A muscle sensor must float in the wall of a prosthetic socket: pressed on the skin, yet with no path for sweat past it. Take the skin plane as zero, outward positive.

The sensor's case is 27 × 18 mm with 3 mm corners. It runs from 0.6 to 10 mm, and its steel contacts fill the first 0.6 mm. The socket's window is 34.2 × 25.2 mm with 6.6 mm corners, concentric with the case. Its rim lies from 2 to 3.6 mm. Beyond the window the rim is flat on both faces for 1.1 mm all round. The limb may push the sensor outward by up to 1.5 mm, many times a day. The sensor is pushed in from the skin side after this part is in place. Sweat and skin contact. Two per arm, 600 a year.

One rubber ring does both jobs: a groove that is glued over the rim, and a thin web that lets the sensor move. EPDM stands sweat and is press-moulded; the mould parts at the outer lip, and the soft ring is stripped from it.

The groove is 1.6 mm wide, with lips that reach 1 mm over the rim on both faces. That is the rim's own thickness, so the rubber is not squeezed there: the glue keeps the sweat out, and must run all round the groove. The skin-side lip is 1.4 mm thick, the outer one 1 mm.

Between rim and sensor, a web 0.4 mm thick spans 1.6 mm. It bends when the limb pushes, and presses the contacts back on the skin. A web 1 mm thick is too stiff for that: a push of 1.5 mm shears its 96 mm² by 1.5 / 1.6 = 0.94, which in EPDM of 50 Shore A (0.8 MPa in shear) takes up to 72 N, or 0.15 N/mm² on the skin under the sensor. At 0.4 mm only 38.5 mm² are sheared, and the ring is moulded in EPDM of 30 Shore A (0.4 MPa), so the full push takes 14.4 N at most, or 0.03 N/mm² on the skin. A collar 1 mm thick and 4 mm high gives the glue a long band round the case. The ring measures 36.2 × 27.2 mm and starts at 0.6 mm, so the contacts stand proud of it.

The model, in FreeCAD:

```python
"""Electrode seal. Shuts the window against sweat. The contacts stand proud in the cup; the limb pushes them back against the web, which keeps them on the skin."""

import FreeCAD as App
import Part
from FreeCAD import Vector

ELECTRODE, ELECTRODE_R, CONTACT_H = (27, 18, 10), 3, 0.6
SEAL_COLLAR, SEAL_WEB, SEAL_WALL, SEAL_LIP, WEB_TOP, RIM_FROM, RIM_TO, SEAL_TOP = 1, 2.6, 3.6, 4.6, 1, 2, 3.6, 4.6  # the web is 0.4 thick, for EPDM of 30 Shore A


def round_electrode(grow, low, high):
    """The outline of an electrode's case, grown, between two heights over the skin."""
    length, width = ELECTRODE[0] + 2 * grow, ELECTRODE[1] + 2 * grow
    slab = Part.makeBox(length, width, high - low, Vector(-length / 2, -width / 2, low))
    corners = [e for e in slab.Edges if abs(e.CenterOfMass.z - (low + high) / 2) < 1e-4]
    return slab.makeFillet(ELECTRODE_R + grow, corners)


seal = round_electrode(SEAL_LIP, CONTACT_H, RIM_FROM).multiFuse([round_electrode(SEAL_WALL, RIM_FROM, RIM_TO), round_electrode(SEAL_LIP, RIM_TO, SEAL_TOP)])
seal = seal.cut(round_electrode(SEAL_WEB, WEB_TOP, SEAL_TOP))
seal = seal.fuse(round_electrode(SEAL_COLLAR, WEB_TOP, SEAL_TOP))
seal = seal.cut(round_electrode(0, 0, SEAL_TOP))

result = seal.removeSplitter()
Part.show(result)
```
